Upper half of a clip-on camera's housing; it also carries the camera under a toy drone. Datum: the belly's underside (z = 0) and the rear stop of its rails (y = 0, rearward positive).

- The rails run from y = -13 to 0, open in front: a channel 13.0 mm wide and 1.1 mm deep over a 9.9 mm slot that continues through the stop. The rails end at z = -2.55.
- A catch slot in the belly, 10.2 mm wide, runs from y = 15.3 to 19.
- The lower half meets this one at z = -6.9, with a lip 0.5 mm high.
- Three 1.4 mm screws from below at (±5.7, -11.2) and (0, 3), tips at z = -4.1, clamp a circuit board whose top is at z = -7.2.
- The lens drum's 2.0 mm trunnions lie at y = -19.6 on the joint, between cheeks 13.2 mm apart. The drum is 8.8 mm in diameter and 11.6 mm wide; a 2 x 1 mm O-ring on each trunnion, squeezed between drum and cheek, holds its tilt.
- A 5.5 x 3.2 mm socket faces left at y = -4.
- It comes off by finger and must not rattle or go in backward. A fall pulls it forward with 9 N.

Shoe, spring and housing are one ABS moulding, so the camera needs no separate clip.

The shoe is 12.8 mm wide and 1.0 mm thick on a 9.6 mm neck, bevelled where it enters. A full-width lug under its front end meets the rails if someone tries it backward.

The catch is a tongue 9.4 mm wide, 1.5 mm thick and 20.5 mm long. A ridge on it is moulded to stand 0.2 mm above the belly's face, so it presses on the belly and stops rattle. The barb stands 0.8 mm in the slot; 9 N over 9.4 x 0.8 mm is only 1.2 MPa. Freeing it bends the tongue 1.0 mm, about 3.3 N at the fingernail end and 3.3 x 20 / 3.5 = 19 MPa at the root. A fin below stops it at 1.4 mm, before it is overbent.

Bosses with 1.1 mm pilots press on the board and give the screws 3 mm of thread. The wall is 1.1 mm, 1.2 mm at the flanks, rebated for the lip. The upper half of each trunnion's eye is cut into the joint face, so closing the housing captures the drum.

CAD program (build123d, mm):

```python
"""Camera top. The brief's datum lies at y = -10, z = 16.3 here."""

import math
from build123d import *

WALL = 1.0
DRAFT = 0.7
SCREW_L = 5
PILOT = 1.1
BOSS = 3.1
BELLY_Z = 16.3
CAMERA = [(-35, 17.3, 1.7), (-27.5, 17.3, 1.7), (-22.5, 21, 3), (-7, 21, 3), (-2, 18, 3)]
CAMERA_Z, CAMERA_H, CAMERA_WALL = 9.4, 8.6, 1.1
CAMERA_TOP = CAMERA_Z + CAMERA_H / 2
CAMERA_RIBS = (-21.5, -8, 1.5, 0.3)  # from y, to y, off the seam, proud
CAMERA_SCREWS, CAMERA_SCREW_Z = [(-5.7, -21.2), (5.7, -21.2), (0, -7)], 7.2
MODULE_SOCKET = (5.4, -14)
DRUM_Y = -29.6
DRUM_R = 4.4
DRUM_W = 11.6
DRUM_GAP = 0.8
TRUNNION, TRUNNION_L, RING = 2, 1.7, (2, 1)
SHOE_W, SHOE_NECK, SHOE_FRONT, NECK_FRONT, SHOE_REAR = 12.8, 9.6, -27.2, -25.4, -10
SHOE_TOP = BELLY_Z - 0.1
SHOE_Z = SHOE_TOP - WALL
RAIL_FRONT = -23
LEAD_IN = (1.6, 0.6)
TONGUE_W, TONGUE_T, TONGUE_END, NAIL_GAP = 9.4, 1.5, 10.5, 0.9
BARB_Y = 5.5
BARB = 0.8
TONGUE_PRELOAD = 0.2
TONGUE_TRAVEL = 1.4
TONGUE_Z = SHOE_TOP - TONGUE_T
FIN = 1.6
LAP_H, LAP_FRONT, LAP_PLAY = 0.5, -25.5, 0.04
WIFI = (17.6, 19, 0.8)
WIFI_Z = CAMERA_SCREW_Z + CAMERA_WALL
WIFI_TOP = WIFI_Z + WIFI[2]
PICO_3 = (3, 1.25, 5.5, 3.2, 4.2, 5.7)


def block(xs, ys, zs):
    """A box between two x, two y and two z."""
    return Solid.make_box(*(abs(b - a) for a, b in (xs, ys, zs)), Plane((min(xs), min(ys), min(zs))))


def about(middle, size):
    return middle - size / 2, middle + size / 2


def peg(x, y, d, tip, root, draft=DRAFT):
    """A round boss or core pin along z, d across at its tip and drafted toward its root."""
    plane, length = Plane((x, y, tip), z_dir=(0, 0, root - tip)), abs(root - tip)
    return Solid.make_cone(d / 2, d / 2 + length * math.tan(math.radians(draft)), length, plane) if draft else Solid.make_cylinder(d / 2, length, plane)


def rib(xs, ys, tip, root):
    """A square rib along z, drafted from its tip toward its root."""
    more = 2 * abs(root - tip) * math.tan(math.radians(DRAFT))
    length, width, up = abs(xs[1] - xs[0]), abs(ys[1] - ys[0]), tip > root
    corner = Plane((min(xs) - more / 2, max(ys) + more / 2 if up else min(ys) - more / 2, root), x_dir=(1, 0, 0), z_dir=(0, -1 if up else 1, 0))
    return Solid.make_wedge(length + more, abs(root - tip), width + more, more / 2, more / 2, length + more / 2, width + more / 2, corner)


def tunnel(rows):
    """A ruled body along y through rows of (y, half width, bottom, top)."""
    return Solid.make_loft([Wire.make_polygon([(-half, y, low), (half, y, low), (half, y, high), (-half, y, high)]) for y, half, low, high in rows], ruled=True)


def camera_body(wall=0):
    """The housing: full in the middle, narrowed to two round cheeks at the front."""
    rear = CAMERA[-1][0] - 1 - wall
    with BuildPart() as body:
        for y, width, corner in CAMERA:
            with BuildSketch(Plane.XZ.offset(-y)):
                with Locations((0, CAMERA_Z)):
                    RectangleRounded(width - 2.2 * wall, CAMERA_H - 2 * wall, corner - wall)
        loft(ruled=True)
        with BuildSketch(Plane.YZ) as ends:
            front = DRUM_Y - CAMERA_H / 2 + wall
            with Locations(((front + rear) / 2, CAMERA_Z)):
                RectangleRounded(rear - front, CAMERA_H - 2 * wall + 0.4, CAMERA_H / 2 - wall)
        extrude(amount=15, both=True, mode=Mode.INTERSECT)
    return body.part


def seam_lap(wall, height):
    """The housing's outline at the seam, that far inside, as a prism above the seam."""
    plan = camera_body(wall).split(Plane.XY.offset(CAMERA_Z), Keep.BOTTOM).faces().sort_by(Axis.Z)[-1]
    return Solid.extrude(plan, (0, 0, height)) & block((-15, 15), (LAP_FRONT - height, 0), (0, CAMERA_TOP))


def along_drum(radius, width):
    return Solid.make_cylinder(radius, width, Plane.YZ.shift_origin((0, DRUM_Y, CAMERA_Z)).offset(-width / 2))


def camera_room(side, wall):
    """The hollow of one half, and the gap between the cheeks in which the drum turns."""
    far, gap = CAMERA_Z + side * CAMERA_H, about(0, DRUM_W + 2 * DRUM_GAP - 0.2)
    hollow = camera_body(wall) & (rib((-15, 15), (DRUM_Y + DRUM_R - CAMERA_WALL + wall, 0), far, CAMERA_Z) + rib(gap, (DRUM_Y, 0), far, CAMERA_Z))
    return hollow + rib(gap, (DRUM_Y - 6, DRUM_Y + 3.2), far, CAMERA_Z)


def socket_window():
    """The opening in the left flank at which the lead plugs into the camera."""
    return block((7.5, 13), about(MODULE_SOCKET[1], PICO_3[2] + 0.5), about(WIFI_TOP + PICO_3[3] / 2, PICO_3[3] + 0.4))


def rings_way(side):
    half, along = DRUM_W / 2 + DRUM_GAP, about(DRUM_Y, RING[0] + 2 * RING[1] + 0.4)
    outline = [(x, along[0], CAMERA_Z + side * z) for x, z in ((-half - 0.3, 0), (half + 0.3, 0), (half - 0.3, 1.2), (0.3 - half, 1.2))]
    return Solid.extrude(Face(Wire.make_polygon(outline)), (0, along[1] - along[0], 0))


def camera_half(side):
    outside, room = camera_body(), camera_room(side, CAMERA_WALL)
    with BuildPart() as half:
        add(outside)
        add([block((way * (CAMERA[2][1] / 2 - 0.6), way * (CAMERA[2][1] / 2 + CAMERA_RIBS[3])), CAMERA_RIBS[:2], about(CAMERA_Z + side * CAMERA_RIBS[2], 1)) for way in (-1, 1)])
        split(bisect_by=Plane.XY.offset(CAMERA_Z), keep=Keep.TOP if side > 0 else Keep.BOTTOM)
        add(room, mode=Mode.SUBTRACT)
        # a lip on the lower half locates the upper one
        if side > 0:
            add(seam_lap(CAMERA_WALL / 2, LAP_H + LAP_PLAY), mode=Mode.SUBTRACT)
        else:
            add(seam_lap(CAMERA_WALL / 2 + LAP_PLAY, LAP_H) - seam_lap(CAMERA_WALL, LAP_H + 0.1))
        # the trunnions' eyes, a lead-in for the friction rings, and the socket's window
        add(rings_way(side), mode=Mode.SUBTRACT)
        add([along_drum(TRUNNION / 2 + 0.12, DRUM_W + 2 * TRUNNION_L + 0.3), socket_window()], mode=Mode.SUBTRACT)
    return half.part


half, (length, depth) = camera_half(1), LEAD_IN
with BuildPart() as top:
    add(half)
    # the shoe, bevelled at the end that enters the rails; a lug under its other end keeps it from going in backward
    add(tunnel([(y, SHOE_W / 2 - less, SHOE_Z + less, SHOE_TOP) for y, less in ((SHOE_FRONT, 0), (SHOE_REAR - length, 0), (SHOE_REAR, depth))]))
    add([block(about(0, width), (NECK_FRONT, rear), (CAMERA_TOP - 0.5, SHOE_TOP)) for width, rear in ((SHOE_NECK, SHOE_REAR), (SHOE_W, RAIL_FRONT - 1))])
    add(block(about(0, SHOE_NECK - 2 * CAMERA_WALL), (NECK_FRONT + CAMERA_WALL, SHOE_REAR - CAMERA_WALL), (CAMERA_Z, SHOE_Z)), mode=Mode.SUBTRACT)
    # the catch, as moulded: a ridge presses on the belly and holds the shoe still, the barb clicks into the slot, and the end is cranked for a fingernail
    with BuildSketch(Plane.YZ):
        ridge, crank = BELLY_Z + TONGUE_PRELOAD, BARB_Y + 3.2
        Polygon((SHOE_REAR, TONGUE_Z), (BARB_Y + 1.2, TONGUE_Z), (crank, TONGUE_Z - NAIL_GAP), (TONGUE_END, TONGUE_Z - NAIL_GAP), (TONGUE_END, SHOE_TOP - NAIL_GAP),
                (crank + 0.6, SHOE_TOP - NAIL_GAP), (BARB_Y + 0.5, ridge + BARB), (BARB_Y, ridge + BARB), (BARB_Y, ridge), (BARB_Y - 1, ridge), (BARB_Y - 2, SHOE_TOP),
                (SHOE_REAR, SHOE_TOP), align=None)
    extrude(amount=TONGUE_W / 2, both=True)
    chamfer(top.edges().filter_by(Axis.Z).group_by(Axis.Y)[-1], 1)
    with BuildSketch(Plane.YZ):  # a fin stops the catch before it is overbent
        root, stop = CAMERA[-1][0] - 1.4, TONGUE_Z - TONGUE_TRAVEL
        Polygon((root, CAMERA_Z), (root + 2, CAMERA_Z), (BARB_Y + 0.5, stop - 1.6), (BARB_Y + 0.5, stop), (root - 2.6, stop), (root - 0.6, stop - 1.6), align=None)
    extrude(amount=FIN / 2, both=True)
    add([peg(*p, BOSS, WIFI_TOP, CAMERA_TOP - 0.7) for p in CAMERA_SCREWS])
    add([peg(*p, PILOT, CAMERA_SCREW_Z + SCREW_L + 0.5, WIFI_TOP, 0) for p in CAMERA_SCREWS], mode=Mode.SUBTRACT)

result = top.part
```
